A small bracket sits on top of a curved band and has to be clamped there by finger and thumb. I need the loose jaw that pulls it down. Take the band's axis and mid-height as datum. The band runs from 82 to 90 mm radius and its top is 11 mm up. A slot 5 mm high runs along its middle, and its outer lip is 2.4 mm thick. Inside that, from 87.6 mm radius inward, a slider's head passes and must not be touched.

The bracket's underside is level with the band's top and reaches out to 98.5 mm radius. An M3 thumb screw comes down through it at 94 mm radius, with 5 mm of thread below that face, and gives about 250 N. The clamp must hold 5 N along the band and be moved often. Make 20 a year.

The screw has to stand outside the band, so the jaw works as a lever. Its toe enters the slot and hooks under the upper lip, and its heel bears on the bracket beyond the screw.

The toe ends at 87.85 mm radius, 0.25 mm short of the slider's space, and so catches 2.15 mm of lip. The heel is a 2 mm strip at the outer edge. The top between them is relieved by 0.5 mm, so only toe and heel touch. With toe, screw and heel at about 88.9, 94 and 97.5 mm, the toe takes 3.5/8.6 of 250 N, or 102 N. At 0.2 friction on two faces that holds 41 N.

The jaw spans 8° of arc, about 13 mm, and follows the band's curve with 0.2 mm of play. A hole 4 mm wide and 6.5 mm deep takes a heat-set M3 insert, since bare plastic threads would wear. It is sintered in PA12.

CAD program (CadQuery, mm):

```python
"""Jaw that clamps the bracket (RIDER) to the band (TRACK). It lies about the band's axis, outside the band, with z = 0 at mid-height.
Its toe hooks under the slot's upper lip, and its heel bears on the bracket."""

import cadquery as cq

PUSH = 0.2
SLIDE = 0.25
INSERT_D = 4
INSERT_HOLE = 6.5
TRACK_RO = 90
TRACK_H = 22
SLOT_H = 5
CHAMBER_RO = 87.6
JAW_HEEL = 2
JAW_RELIEF = 0.5
RIDER_RO = 98.5
CLAMP_R = 94
CLAMP_HALF = 4


def drill(at, d, depth):
    """A flat-bottomed hole, down from a point."""
    return cq.Workplane("XY", origin=at).circle(d / 2).extrude(-depth)


face, foot, top = TRACK_RO + PUSH, SLIDE - SLOT_H / 2, TRACK_H / 2
section = [(CHAMBER_RO + SLIDE, foot), (RIDER_RO, foot), (RIDER_RO, top), (RIDER_RO - JAW_HEEL, top), (RIDER_RO - JAW_HEEL, top - JAW_RELIEF),
           (face, top - JAW_RELIEF), (face, SLOT_H / 2), (CHAMBER_RO + SLIDE, SLOT_H / 2)]
jaw = (
    cq.Workplane("XZ")
    .polyline(section)
    .close()
    .revolve(2 * CLAMP_HALF, (0, 0, 0), (0, 1, 0))
    .rotate((0, 0, 0), (0, 0, 1), -CLAMP_HALF)
    .cut(drill((CLAMP_R, 0, top - JAW_RELIEF), INSERT_D, INSERT_HOLE))
)

result = jaw
```
